A free-turning landing wheel on a drone's leg needs something to run on, 1,600 times a year. Measured from the leg's outer face, where the eye is 11.5 mm across, the wheel's middle plane must lie at 13.5 mm; its anodised aluminium hub is 16 mm wide with an 8 mm bore. An M6 screw with a 10.5 mm head passes through wheel and leg and is pulled tight with a locknut, yet the wheel must still spin. A landing puts 90 N on the wheel, in dust and short grass, and nobody will oil it.

A screw that is tight and a wheel that is free need a sleeve between them, slightly longer than the hub. I turn it from C360 brass, which runs dry against anodised aluminium and cuts cleanly from bar.

- **Length:** 21.8 mm in all. A 5.2 mm collar sets the wheel off from the leg. The remaining 16.6 mm leaves the 16 mm hub 0.6 mm of end float when the screw is tight.
- **Running diameter:** 7.94 mm in the 8 mm bore, so 0.06 mm of play that tolerates some grit. The pressure is only 90 N / (8 x 16 mm) = 0.7 MPa.
- **Collar:** 11 mm across. It seats fully on the 11.5 mm eye and keeps the hub from moving inward. The screw's head keeps it from moving outward.
- **Bore:** 6.1 mm, close on the M6 screw, which leaves a wall of 0.9 mm. That wall does not stand an M6 screw's usual 7 N m: the head would press with about 5.8 kN on an end face of only 13 mm², which is 450 MPa, and the brass yields near 300 MPa. I therefore have the screw tightened to 2.5 N m above the locknut's own drag, which gives 2.1 kN and 160 MPa. That is tight enough: a landing's 90 N, 13.5 mm out from the leg, bends the joint with 1.2 N m, and the collar's edge would lift from the eye only at about 3.8 N m. The locknut holds by its drag and needs no harder pull.
- **Lead-in:** 0.3 mm at the outer end, so the sleeve slides into the hub.

CAD program (build123d, mm):

```python
"""Wheel bush."""

from build123d import *

EDGE = 0.3  # lead-in on turned pieces
LEG_W = 10
WHEEL_OFFSET = 18.5
HUB_W = 16
HUB_BORE = 8
BUSH_PLAY = 0.06
HUB_FLOAT = 0.3
COLLAR_D = 11
BUSH_BORE = 6.1  # thin wall: tighten the M6 screw to 2.5 N m above the locknut's drag
BUSH_COLLAR = WHEEL_OFFSET - LEG_W / 2 - HUB_W / 2 - HUB_FLOAT
BUSH_L = BUSH_COLLAR + HUB_W + 2 * HUB_FLOAT


def half_section(points):
    """The face that a turned piece is revolved from, by (radius, height)."""
    return Plane.XZ * Face(Wire.make_polygon([(r, z, 0) for r, z in points]))


r = (HUB_BORE - BUSH_PLAY) / 2
with BuildPart() as bush:
    revolve(half_section([(BUSH_BORE / 2, 0), (COLLAR_D / 2, 0), (COLLAR_D / 2, BUSH_COLLAR), (r, BUSH_COLLAR), (r, BUSH_L - EDGE), (r - EDGE, BUSH_L), (BUSH_BORE / 2, BUSH_L)]), Axis.Z)

result = bush.part
```
